Three 690 V poles break 50 kA arcs in one insulating rear housing. Datum (x, y, z): centre plane, rear mounting face, axis of lower blades.

- Frame: M6 at x ±124.5, z -26, 74 and 176; side plates 268 mm apart.
- Poles 85 mm apart; blades 55 x 12 mm at z 0 and 140.
- Current transformers behind, one on a blade of each pole: front faces at y -12.
- Contact blocks seat at y 30: M8, 17 mm each side of the pole, z -26 and 166. Carrier brackets too: M6, 14 mm each side, z 32. Bolt heads, 9 mm high, stay inside the mounting face.
- Loose pivots, 70 mm long, held endwise at y 73, z 32.
- Cover: joint at y 132, lips 2.6 x 8 mm; M5 at x ±42.5 and ±126.7, z -24 and 174.
- Splitter stacks 56 mm wide above; caps at z 285, M5 at y 55.
- Contact force 570 N a pole; creepage to screws 16 mm.
- 1,500 a year.

Arcs burn inside this housing, so it is polyester moulding compound (BMC), which does not melt as a thermoplastic would. It is compression moulded over its brass thread inserts, with 0.6 degrees of draft.

- **Chambers, 73 mm wide.** Behind the cover's lips they stand 12 mm apart. At the pivots, draft brings them to 71.8 mm, so their walls hold the 70 mm pins endwise.
- **Necks, 59 mm wide, beside the cover screws.** At full width the lip's rebate would cut into the inserts. With the neck, the path to the nearest insert is 3.2 + 8.6 + 5.5 = 17 mm.
- **Rebates, 8.6 mm deep,** take the cover's lips and lengthen that path.
- **Rear wall, 10 mm thick.** It lies in front of 20 mm hollows, which hide the bolt heads and avoid thick sections.
- **Blade slots, 55.4 x 12.4 mm at the front.** They fit the blade closely there and widen rearward with the draft. Collars carry them 12 mm behind the mounting face, as far as the current transformers.
- **Towers** above the chambers have 58 mm pockets for the splitter stacks.

The part in CadQuery (millimetres):

```python
"""Pole base.

The origin lies 130 behind the rear mounting face and 86 below the axis of the lower blades.
"""

import cadquery as cq


def row(count, pitch, middle=0):
    return [middle + (k - (count - 1) / 2) * pitch for k in range(count)]


def grid(us, vs):
    return [(u, v) for u in us for v in vs]


def both(size):
    return (-size, size)


HANDS = (-1, 1)
DRAFT = 0.6
POLE_PITCH = 85
POLES = row(3, POLE_PITCH)
PARTITIONS = row(2, POLE_PITCH)
ROWS = (86, 226)
BAR_W, BAR_T = 55, 12
SIDE_X = 134  # inner face
BASE_Y, BASE_Z, BASE_WALL = (130, 262), (43, 281), (150, 160)
BASE_BOLTS = grid(both(124.5), (60, 160, 262))
POLE_COVER_SCREWS = grid((-126.7, *PARTITIONS, 126.7), (62, 260))
CHAMBER_Z, CHAMBER_HALF, CHAMBER_NECK, CHAMBER_WAIST = (48, 274), 36.5, 29.5, (98, 238)  # it narrows beside the screws
LIP_T, LIP_DEPTH, LIP_TOP = 2.6, 8, 367
LIP_PLAY, LIP_END_PLAY = 0.6, 1  # room for the shrinkage of two mouldings
TOWER_W = 76
TOWER_Y = (179, 301)
TOWER_TOP = 371
TOWER_REBATE = 2.2
POCKET_W, POCKET_Y, POCKET_FLOOR = 58, (191, 288), 284
CHUTE_SCREWS_Y = (185, 294.5)
LINER_X = 25
CONTACT_BOLTS = grid(both(17), [26])
CARRIER = (203, 118)
CARRIER_BOLTS = grid(both(14), [CARRIER[1]])
CT_Y = (88, 118)
INSERTS = {4: (6, 8), 5: (7, 11), 6: (8, 14)}  # knurled brass, moulded in: across, long


def window(width, height, radius=0):
    sketch = cq.Sketch().rect(width, height)
    return sketch.vertices().fillet(radius).reset() if radius else sketch


def disc(d):
    return cq.Sketch().circle(d / 2)


def drafted(start, end, profile, points):
    """Moulded bosses or pockets along y: full size at start, narrower toward end.

    The points are (x, z), laid out symmetrically about x = 0.
    """
    sense = 1 if end > start else -1
    plane = cq.Plane(origin=(0, start, 0), xDir=(-sense, 0, 0), normal=(0, sense, 0))
    return cq.Workplane(plane).pushPoints(points).placeSketch(profile).extrude(abs(end - start), taper=DRAFT)


def chamber(bottom, top, grow=0):
    """A pole's chamber at the parting face, or its outline with the sides moved out."""
    neck, half, (low, high), run = CHAMBER_NECK + grow, CHAMBER_HALF + grow, CHAMBER_WAIST, CHAMBER_HALF - CHAMBER_NECK
    low, high = low - 0.4 * grow, high + 0.4 * grow
    right = [(neck, bottom), (neck, low - run), (half, low), (half, high), (neck, high + run), (neck, top)]
    left = [(-u, v) for u, v in reversed(right)]
    return (
        cq.Sketch()
        .polygon([*right, *left, right[0]])
        .vertices("not >Y").fillet(3)
        .reset()
        .vertices(">Y").fillet(1.5)
        .reset()
    )


rear, parting = BASE_Y
pole_origins = grid(POLES, [0])

part = drafted(parting, rear, window(2 * (SIDE_X - 2), BASE_Z[1] - BASE_Z[0], 4), [(0, sum(BASE_Z) / 2)])

# The three towers above the chambers, with their pockets and the seats of their caps
floor, top = BASE_Z[1] - 5, TOWER_TOP + 2
part = part.union(drafted(parting, TOWER_Y[0], window(TOWER_W + 1, top - floor), grid(POLES, [(floor + top) / 2])))
floor, top = POCKET_FLOOR - 0.7, TOWER_TOP + 5
part = part.cut(drafted(parting, POCKET_Y[0], window(POCKET_W, top - floor), grid(POLES, [(floor + top) / 2])))
part = part.cut(
    cq.Workplane("XY", origin=(0, sum(TOWER_Y) / 2, TOWER_TOP))
    .rect(2 * SIDE_X, TOWER_Y[1] - TOWER_Y[0])
    .extrude(5)
)
part = part.cut(
    cq.Workplane("XZ", origin=(0, TOWER_Y[1], 0))
    .pushPoints([(x + side, TOWER_TOP) for x in POLES for side in both(TOWER_W / 2)])
    .rect(6.6, 2 * TOWER_REBATE)
    .extrude(TOWER_Y[1] - TOWER_Y[0])
)

part = part.union(drafted(rear, CT_Y[1], window(66, 24, 3), grid(POLES, ROWS)))

# the chambers, and the rebates for the cover's lips
part = part.cut(drafted(parting, BASE_WALL[1], chamber(*CHAMBER_Z), pole_origins))
lip_rebate = chamber(CHAMBER_Z[0] - LIP_END_PLAY, LIP_TOP + LIP_END_PLAY, LIP_T + LIP_PLAY)
part = part.cut(drafted(parting, parting - LIP_DEPTH - LIP_PLAY, lip_rebate, pole_origins))

part = part.cut(drafted(parting, POCKET_Y[0], window(2 * LINER_X - 2, 24), grid(POLES, [278])))
for low, high in ((50, 70), (102, 162), (168, 210), (242, 274)):
    part = part.cut(drafted(rear, BASE_WALL[0], window(66, high - low, 3), grid(POLES, [(low + high) / 2])))
part = part.cut(drafted(CT_Y[1], BASE_WALL[1], window(BAR_W + 1.3, BAR_T + 1.3), grid(POLES, ROWS)))
part = part.cut(drafted(rear, rear + 50, window(8, 140, 2), grid(PARTITIONS, [sum(CHAMBER_WAIST) / 2])))
for low, high in ((50, CHAMBER_WAIST[0] - 6), (CHAMBER_WAIST[1] + 6, 274)):
    part = part.cut(drafted(rear, parting - 18, window(13, high - low, 3), grid(PARTITIONS, [(low + high) / 2])))

contact_bolts = [(x + u, z + side * v) for x in POLES for z, side in zip(ROWS, HANDS) for u, v in CONTACT_BOLTS]
part = part.cut(drafted(*BASE_WALL, disc(9), contact_bolts))
part = part.cut(drafted(*BASE_WALL, disc(6.8), [(x + u, z) for x in POLES for u, z in CARRIER_BOLTS]))

# rooms for the inserts
across, long = INSERTS[6]
part = part.cut(
    cq.Workplane("XZ", origin=(0, rear, 0)).pushPoints(BASE_BOLTS).circle(across / 2).extrude(-long)
)
across, long = INSERTS[5]
part = part.cut(
    cq.Workplane("XZ", origin=(0, parting, 0)).pushPoints(POLE_COVER_SCREWS).circle(across / 2).extrude(long)
)
part = part.cut(
    cq.Workplane("XY", origin=(0, 0, TOWER_TOP))
    .pushPoints(grid(POLES, CHUTE_SCREWS_Y[:1]))
    .circle(across / 2)
    .extrude(-long)
)

result = part
```
